One part is to do two clamping jobs in a ball screw axis. In the aluminium drive block it holds a pair of bearings, 22 mm outside, by their outer rings; their shields begin inside 18.5 mm diameter, 0.3 mm below the rings' faces. In the aluminium carriage it holds a ball nut of 24 mm diameter.

Both seats have the same mouth: an M26 x 1 thread, tapped 5.8 mm deep in a 25 mm core hole that goes down 7.5 mm. The face to be clamped lies 7 mm below the mouth, and nothing may stand proud of it. A rotating sleeve or screw of 12 mm diameter passes through the middle.

The worst axial load is 1,410 N, in either direction. The fitter must be able to tighten the part from the open side. That makes 300 pieces a year.

The ring has to tighten on the bearing or the nut and never on the end of the thread. So only its outer 4 mm are threaded, and the inner 3 mm are a plain nose of 24.4 mm that passes the 25 mm core hole. With 5.8 mm tapped, the tap's lead lies beyond the ring's thread.

The 18 mm bore clears the turning sleeve by 3 mm all round. The nose presses on the outer ring alone, since the shields lie lower. The ring is tightened to about 2,000 N, more than the load, so that the bearings and the nut stay on their seats. The aluminium thread then carries at most 2,000 + 1,410 = 3,410 N. The lead-ins leave 3 mm of full thread, which sees about 3,410 / (π x 25 x 3 x 0.5) = 29 MPa in shear. The carriage's 6063-T6 yields in shear at about 100 MPa, so 4 mm is plenty.

It is a round part with one fine thread, so it is turned from free-cutting steel bar and blackened. A slot 3 mm wide and 1.5 mm deep across the outer face takes the key. The thread is set with thread locker, since a load that changes direction could work it loose. The total length is 7 mm, flush with the mouth.

The part in CadQuery (millimetres):

```python
"""Y threaded ring. Z = 0 is the nose's face, on the bearing or the nut; Z = 7 is the slotted face, flush with the mouth."""

import cadquery as cq

size = (26, 18, 7)
LEAD_IN = 0.5
RING_THREAD, RING_SLOT = 4, (3, 1.5)

outside, bore, length = size
nose_r, thread_r = (outside - 1.6) / 2, outside / 2
shoulder = length - RING_THREAD

result = (
    cq.Workplane("XZ")
    .polyline([
        (bore / 2, 0),
        (nose_r - LEAD_IN, 0),
        (nose_r, LEAD_IN),
        (nose_r, shoulder),
        (thread_r - LEAD_IN, shoulder),
        (thread_r, shoulder + LEAD_IN),
        (thread_r, length - LEAD_IN),
        (thread_r - LEAD_IN, length),
        (bore / 2, length),
    ])
    .close()
    .revolve(360, (0, 0, 0), (0, 1, 0))
    .cut(
        cq.Workplane("XY", origin=(0, 0, length))
        .rect(outside + 2, RING_SLOT[0])
        .extrude(-RING_SLOT[1])
    )
)
```
